Two 100 W motors sit crosswise in each robot's forearm, and each drives the wrist by a 3 mm pitch belt. One mount design must serve both, with 4 mm of travel to tension the belt.

From the motor's centre, x along the belt: the motor passes through a 46 mm square opening in a flat aluminium wall. Two M4 threads stand in that wall at x = ±30. The pulley's hub starts 5.5 mm above the wall, and the belt's two strands run about 14 mm to each side of the centre line. The motor has a 40 mm square flange, 6 mm thick, a 30 mm pilot, and four holes for M4 × 10 on a 46 mm circle at 45°. Belt pull peaks near 70 N. That makes 600 mounts a year.

Height is the tight dimension, because the pulley begins 5.5 mm above the wall. A 4 mm plate leaves 1.5 mm under it. It still gives the motor's M4 screws more than five turns, and they end flush after 6 mm of flange and 4 mm of plate.

The plate is 78 × 46 mm. It is as wide as the opening and rests on the wall at its two ends, 16 mm each. Both slots lie on the belt's centre line and allow ±2 mm. There a screw head and washer fit between the strands, so the plate can be tightened with the belt on.

A 30.4 mm hole takes the pilot. The shape is symmetrical, so it fits either side of the forearm. It is S235, laser-cut, tapped, tumbled and zinc plated.

The model, in build123d:

```python
"""Wrist motor plate."""

import math
from typing import NamedTuple
from build123d import *

PITCH = {3: 0.5, 4: 0.7, 5: 0.8, 6: 1, 8: 1.25, 10: 1.5, 12: 1.75, 14: 2}
CLEAR = {3: 3.4, 4: 4.5, 5: 5.5, 6: 6.6, 8: 9, 10: 11, 12: 13.5, 14: 15.5, 16: 18}


def polar(radius, angle, centre=(0, 0)):
    return centre[0] + radius * math.cos(math.radians(angle)), centre[1] + radius * math.sin(math.radians(angle))


def circle_of(diameter, count, start=0):
    return [polar(diameter / 2, start + 360 * k / count) for k in range(count)]


def four(width, height, x=0, y=0):
    return [(x + i * width / 2, y + j * height / 2) for i, j in ((-1, -1), (1, -1), (1, 1), (-1, 1))]


def oblong(width, height, radius, x=0, y=0):
    return [(*p, radius) for p in four(width - 2 * radius, height - 2 * radius, x, y)]


def arcs_of(corners, inset=0):
    """Start, middle and end of each corner's arc. Corners are (x, y, radius) of their centres, anticlockwise; a hollow one has a negative radius."""
    normals = [math.degrees(math.atan2(b[1] - a[1], b[0] - a[0]) - math.acos((a[2] - b[2]) / math.dist(a[:2], b[:2])))
               for a, b in zip(corners, [*corners[1:], corners[0]])]
    arcs = []
    for k, (x, y, radius) in enumerate(corners):
        start = normals[k - 1]
        sweep = (normals[k] - start) % 360 - (360 if radius < 0 else 0)
        arcs.append([polar(radius - inset, start + share * sweep, (x, y)) for share in (0, 0.5, 1)])
    return arcs


def outline(corners, inset=0, plane=Plane.XY):
    """A sketch of arcs joined by their tangents."""
    with BuildSketch(plane) as sketch:
        if len(corners) == 1:
            with Locations(corners[0][:2]):
                Circle(corners[0][2] - inset)
        else:
            arcs = arcs_of(corners, inset)
            with BuildLine():
                for k, arc in enumerate(arcs):
                    Line(arcs[k - 1][2], arc[0])
                    ThreePointArc(*arc)
            make_face()
    return sketch.sketch


def revolved(profile, plane=Plane.XY):
    """Points (radius, height) or (radius, height, fillet) turned about a plane's normal."""
    with BuildPart() as solid:
        with BuildSketch(Plane.XZ) as half:
            with BuildLine():
                Polyline([p[:2] for p in profile], close=True)
            make_face()
            for point in profile:
                if len(point) == 3:
                    fillet(half.vertices().sort_by_distance((*point[:2], 0))[0], point[2])
        revolve(axis=Axis.Z)
    return plane.location * solid.part


class Holes(NamedTuple):
    """Drilled holes below the plane; tapped if thread gives a depth. seat: diameter and height of a spot face or counterbore above the plane."""
    name: str
    plane: Plane
    points: list
    d: float
    depth: float
    thread: float = 0
    seat: tuple = ()
    fine: float = 0
    point: float = 140
    reamed: bool = False

    @property
    def pitch(self):
        return self.fine or PITCH[self.d]

    @property
    def drill(self):
        return round(self.d - self.pitch + 0.01, 1) if self.thread else self.d

    def places(self, lift=0):
        return [self.plane.location * Pos(*p, lift) for p in self.points]

    def cut(self):
        r = self.drill / 2
        profile = [(0, -self.depth - r / math.tan(math.radians(self.point / 2))), (r, -self.depth)]
        profile += [(r, -self.thread), (self.d / 2, -self.thread), (self.d / 2, 0)] if self.thread else [(r, 0)]
        profile += [(self.seat[0] / 2, 0), (self.seat[0] / 2, self.seat[1]), (0, self.seat[1])] if self.seat else [(0, 0)]
        hole = revolved(profile)
        with Locations(self.places()):
            add(hole, mode=Mode.SUBTRACT)


def machine(cuts):
    """Takes the listed faces, bores and holes out of the part that is being built."""
    for feature in cuts:
        feature.cut()


class Servo(NamedTuple):
    flange: float
    flange_high: float
    pilot: float
    pilot_high: float
    circle: float
    screw: int
    body: float  # with the brake
    encoder: float
    shaft: float
    shaft_long: float  # ordered to length
    key: tuple  # from the flange, and length
    plugs: tuple  # threads of the power and the encoder plug
    grams: int
    rating: str

    @property
    def holes(self):
        return circle_of(self.circle, 4, 45)


WRIST_SERVO = Servo(40, 6, 30, 2.5, 46, 4, 78, 18, 8, 22, (6.5, 14), (12, 8), 600, "100 W 220 V 1.1 A, 0.32 N m, 6000 rpm, with 24 V brake 0.38 N m")
CENTRE = [(0, 0)]
WRIST_PLATE_SCREWS = [(-30, 0), (30, 0)]
WRIST_PLATE_T = 4
WRIST_MOTOR_TAPS = Holes("motor", Plane.XY.offset(WRIST_PLATE_T), WRIST_SERVO.holes, WRIST_SERVO.screw, 8, 6)
BELT_TAKE_UP = 4  # travel in a motor plate's slots


def blank(corners, *hole_sets, windows=()):
    """A flat outline with windows and sets of (diameter, points)."""
    with BuildSketch() as flat:
        add(outline(corners))
        for window in windows:
            add(outline(window), mode=Mode.SUBTRACT)
        for d, points in hole_sets:
            with Locations(points):
                Circle(d / 2, mode=Mode.SUBTRACT)
    return flat.sketch


def slots(points, screw):
    return [[(x + way * BELT_TAKE_UP / 2, y, CLEAR[screw] / 2) for way in (-1, 1)] for x, y in points]


def wrist_motor_plate_blank():
    return blank(oblong(78, 46, 6), (WRIST_SERVO.pilot + 0.4, CENTRE), windows=slots(WRIST_PLATE_SCREWS, 4))


flat = wrist_motor_plate_blank()
thickness = WRIST_PLATE_T
cuts = [WRIST_MOTOR_TAPS]

with BuildPart() as piece:
    extrude(flat, thickness, dir=(0, 0, 1))
    machine(cuts)

result = piece.part
```
